Five quarter-turn latches hold down the lift-off hatch of a survey boat, each pulling up with about 40 N for months on end against the 2.5 mm ASA lip round the opening, and this part protects the lip from them. With the centre of the hatch's round front as datum, the lid's edge is a half circle of 202 mm radius, running from (±202, 0) to (±166, -77) mm and straight across the back, with corners rounded to 45 mm; the opening lies 28 mm inside that edge, the flat underside of the lip begins 16 mm inside it, and the wall that carries the lip 12 mm inside it. The latch arms are 14 mm wide and reach to 19 mm from the edge, three round the front and two at the back. Expect damp air and a need of 200 a year.

A latch arm alone would load a 14 mm strip of the lip. Its pull acts about 12 mm from the wall: 40 N × 12 mm / 14.6 mm³ = 33 MPa, more than I let ASA carry for months. So the arms need metal to bear on, and the metal must spread each pull along the lip.

I make one closed ring, 2 mm thick and 11 mm wide, bonded under the lip. Its inner edge is flush with the opening. Its outer edge, 17 mm inside the lid's edge, stays 1 mm clear of the curve where the lip meets its wall, so it beds flat. The arms overlap it by 9 mm.

One ring instead of five pads needs no locating of pieces and carries load on between latches. It is laser-cut from 5052-H32 sheet and anodised, as bare aluminium would suffer under rubbing arms in damp air.

The model, in build123d:

```python
"""Strike frame. The centre of the hatch's round front lies at (0, 722), with y forward and z up; the latch arms bear on the face at z = 0."""

from build123d import *

HATCH_Y, HATCH_R, HATCH_AFT, HATCH_AFT_HALF = 722, 202, 645, 166
HATCH_OPENING = 28  # inside the lid's edge
STRIKE_T = 2
STRIKE_W = 11


def hatch_plan(z, inset, corner=45):
    """The fore hatch: round ahead, with its aft corners cut."""
    with BuildSketch(Plane.XY.offset(z)) as outline:
        with BuildLine():
            Polyline((-HATCH_R, HATCH_Y), (-HATCH_AFT_HALF, HATCH_AFT), (HATCH_AFT_HALF, HATCH_AFT), (HATCH_R, HATCH_Y))
            ThreePointArc((HATCH_R, HATCH_Y), (0, HATCH_Y + HATCH_R), (-HATCH_R, HATCH_Y))
        make_face()
        if inset:
            offset(amount=-inset, kind=Kind.INTERSECTION)
        fillet(outline.vertices(), corner - inset)
    return outline.sketch


with BuildPart() as frame:
    extrude(hatch_plan(0, HATCH_OPENING - STRIKE_W), STRIKE_T)
    extrude(hatch_plan(0, HATCH_OPENING), STRIKE_T, mode=Mode.SUBTRACT)

result = frame.part
```
